When a servo motor's brake closes, springs clamp a lined disc against a stationary face. Design the piece that gives this face.

Take the friction face as datum.
- The lining touches from 92 to 128 mm diameter.
- Three spacers, 10 mm across, stand on the same side on a 140 mm circle, 120° apart. M5 screws pass through the piece and the spacers into the magnet body.
- On the other side a wall stands 6.6 mm from the datum. Nothing may touch it, screw heads included.
- The housing round it is 157.6 mm across. A splined hub, 56 mm across, turns in the middle at 2000 rpm.
- The springs press with 1,560 N in all, and the lining passes on up to 34 N m.
- The air is dry but warm.

We need 3,000 a year, flat enough for the lining to bear all round.

Flatness and a thin build decide this plate. I cut it by laser from S235 sheet and grind both faces to 4.8 mm, which leaves about 1.8 mm to the wall. The holes are drilled and countersunk in a jig, and the plate is phosphated against rust.

The countersinks are 11.4 mm across and about 3 mm deep, so the M5 heads sit just below the surface and a 1.8 mm land stays under them. Each screw carries a third of the spring force, 520 N. The torque adds only 34 / 0.07 / 3, or about 160 N, sideways at each.

An outside diameter of 155 mm leaves 1.8 mm of metal beyond the countersinks and 1.3 mm of room to the housing. The 60 mm bore clears the hub by 2 mm all round. Nothing else is needed: the rest of the ring stays whole, for stiffness under the lining.

CAD program (build123d, mm):

```python
"""Fixed plate. Z = 0 is the countersunk face, toward the wall; the friction face, the brief's datum, is at Z = 4.8."""

import math
from build123d import *

CLEAR = {2.5: 2.9, 3: 3.4, 4: 4.5, 5: 5.5, 8: 9}
BRAKE_PCD = 140
PLATE_T = 4.8
PLATE_D = 155
PLATE_BORE = 60
SPACER_ANGLES = (90, 210, 330)
SINK_D = 11.4  # for ISO 10642 M5


def polar(radius, angle):
    return radius * math.cos(math.radians(angle)), radius * math.sin(math.radians(angle))


def on_circle(radius, angles):
    return [polar(radius, a) for a in angles]


def from_front(places, z):
    return [Location((x, y, z), (180, 0, 0)) for x, y in places]


def tube(inside, outside, length):
    with BuildPart() as ring:
        with BuildSketch():
            Circle(outside / 2)
            Circle(inside / 2, mode=Mode.SUBTRACT)
        extrude(amount=length)
    return ring.part


SPACER_PLACES = on_circle(BRAKE_PCD / 2, SPACER_ANGLES)

with BuildPart() as plate:
    add(tube(PLATE_BORE, PLATE_D, PLATE_T))
    with Locations(*from_front(SPACER_PLACES, 0)):
        CounterSinkHole(CLEAR[5] / 2, SINK_D / 2, counter_sink_angle=90)

result = plate.part
```
